This ring clamps the end cap of a robot joint and is the coloured mark by which people see the joint from across the shop. It takes no load but its screws.

It lies on the cap's flange, 116 mm across. Inside it, a round boss of 94.6 mm rises 2.5 mm above the flange, and the two should finish level. Four M3 x 8 button-head screws (head 5.7 mm across, 1.65 high) sit on a 107 mm circle at 45° to the main axes. Their threads in the housing start 2.5 mm below the flange's top and are 6.7 mm long. Sleeves and cables brush past, so keep edges soft. We build 300 a year and won't pay for a tool.

With no tool allowed, I have the ring sintered from PA12 powder and dyed in the marking colour.

Its 95 mm bore clears the boss by 0.2 mm a side, room for print tolerance. The outside follows the flange at 116 mm, and 2.5 mm of height brings it level with the boss. A 0.8 mm chamfer takes the sharpness off the outer edge.

The screw heads set the rest. Pockets 6.3 mm wide and 1.4 deep sink them until only 0.25 mm stands out, and leave 1.1 mm of nylon under each head. An M3 x 8 screw crosses that and the 2.5 mm below it, and still has 4.4 mm in the housing's thread, about one and a half diameters. The through holes are 3.5 mm, so the four screws find their threads without reaming.

The model, in CadQuery:

```python
"""Large cap ring."""

import cadquery as cq

D = 116
SMALL_M = 3
CAP_BORE, CAP_PCD = 95, 107
CAP_RING_T = 2.5

result = (
    cq.Workplane("XY")
    .circle(D / 2)
    .extrude(CAP_RING_T)
    .edges(">Z")
    .chamfer(0.8)
    .faces(">Z")
    .workplane(origin=(0, 0, 0))
    .hole(CAP_BORE)
    .faces(">Z")
    .workplane(origin=(0, 0, 0))
    .polarArray(CAP_PCD / 2, 45, 360, 4)
    .cboreHole(SMALL_M + 0.5, 2 * SMALL_M + 0.3, 1.4)
)
```
